- Carries the gripper's motor on a robot arm's rotating hub; both share one axis. Origin on that axis, x toward the motor's tail.
- Hub: flat, with M2 threads at (−4, ±14) and (14.5, ±19). Four screw heads, 3.8 mm across and 8 mm from the axis, stand 1.5 mm out of it.
- Motor: M2 nuts in its rear flange at (6.5, ±13.5) and (22.5, ±13.5), reached only from behind. A rear cover, 20 mm wide from x −11.5 to 33.5, stands 3 mm behind the flange.
- Beside the hub's threads, the motor leaves room for a key from the front.
- Loads: 1.3 N m bending, 1.5 N m twist.
- Keep it thin: height lengthens the hand.
- 200 a year.

The screws decide the order. The motor goes on first, from behind, and the frame is then screwed to the hub from the front, beside the motor.

With recesses on both faces and no mould, I print it in PA12 powder. It is 5 mm high. A pocket 3.3 mm deep and 20.6 mm wide takes the motor's cover and runs out at the tail. A floor of 1.7 mm ties the two sides together. A 22 mm hole in it clears the hub's screw heads, so the floor remains only at the two ends.

The flange screws' heads are sunk 2.2 mm, or the frame wouldn't lie flat on the hub. That leaves 2.8 mm under each head.

Two ears reach out to the hub's wider threads. Across the narrow spacing of 18.5 mm, the bending pulls each hub screw with about 1.3 / 0.0185 / 2 = 35 N.

The part in FreeCAD (millimetres):

```python
"""Gripper frame. Goes on the gripper servo first, and is then screwed to the hub from the front, beside the servo."""

import FreeCAD as App
import Part
from FreeCAD import Vector

CLEAR = {2: 2.4, 2.5: 2.9, 3: 3.4}  # clearance holes by thread
CORNER = 2


class SMALL:  # AX-12 case and horn pattern
    nose = 11.5
    raised = 10
    side = 13.5
    rows = (6.5, 14.5, 22.5, 30.5)
    horn = 22


SIDE_PLAY = 0.3
FRAME_HALF, FRAME_NOSE, FRAME_TAIL, FRAME_ROUND, FRAME_HIGH = 17, 15, 26, 13, 9  # the frame's outline, and its height together with the hub's
FRAME_BASE, FRAME_WEB = 4, 2.8  # the hub's thickness, and what is left under a flange screw's head
FRAME_FLOOR = 1.7  # ties the gripper frame's two sides together
HUB_SCREWS = [(-4, 14), (14.5, 19)]
HUB_EAR = 3.3
USED_ROWS = (SMALL.rows[0], SMALL.rows[2])
SINK_D = 4.2


def both_sides(points):
    return [(x, side * y) for x, y in points for side in (-1, 1)]


HUB_AT = both_sides(HUB_SCREWS)
SMALL_FIXING = both_sides([(row, SMALL.side) for row in USED_ROWS])


def upright_edges(shape, x, z):
    """The upright edges at x, with their middle at height z."""
    return [e for e in shape.Edges
            if abs(e.CenterOfMass.x - x) < 1e-4 and abs(e.CenterOfMass.z - z) < 1e-4]


def frame_plate(tail, high, ears=False):
    """The frame's outline, with ears for the hub's wider threads if asked."""
    plate = Part.makeBox(FRAME_NOSE + tail, 2 * FRAME_HALF, high, Vector(-FRAME_NOSE, -FRAME_HALF, 0))
    plate = plate.makeFillet(FRAME_ROUND, upright_edges(plate, -FRAME_NOSE, high / 2))
    plate = plate.makeFillet(CORNER, upright_edges(plate, tail, high / 2))
    if ears:
        x, y = HUB_SCREWS[1]
        bar = Part.makeBox(2 * HUB_EAR, 2 * y, high, Vector(x - HUB_EAR, -y, 0))
        ends = [Part.makeCylinder(HUB_EAR, high, Vector(x, side * y, 0)) for side in (-1, 1)]
        plate = plate.multiFuse([bar] + ends).removeSplitter()
    return plate


def servo_frame(high, floor, ears=False):
    """Carries a small servo by its rear flange; the screws come from behind, into nuts in the flange."""
    frame = frame_plate(FRAME_TAIL, high, ears)
    half_length = FRAME_TAIL + SMALL.nose + SIDE_PLAY
    half_width = SMALL.raised + SIDE_PLAY
    pocket = Part.makeBox(2 * half_length, 2 * half_width, high,
                          Vector(FRAME_TAIL - half_length, -half_width, floor))
    pocket = pocket.makeFillet(CORNER, upright_edges(pocket, FRAME_TAIL - half_length, floor + high / 2))
    frame = frame.cut(pocket)
    for x, y in SMALL_FIXING:
        frame = frame.cut(Part.makeCylinder(CLEAR[2] / 2, high + 2, Vector(x, y, -1)))
        frame = frame.cut(Part.makeCylinder(SINK_D / 2, high - FRAME_WEB, Vector(x, y, 0)))
    return frame


high = FRAME_HIGH - FRAME_BASE
frame = servo_frame(high, FRAME_FLOOR, ears=True)
frame = frame.cut(Part.makeCylinder(SMALL.horn / 2, high + 2, Vector(0, 0, -1)))  # room for the four screw heads that stand out of the hub
for x, y in HUB_AT:
    frame = frame.cut(Part.makeCylinder(CLEAR[2] / 2, high + 2, Vector(x, y, -1)))

result = frame.removeSplitter()
Part.show(result)
```
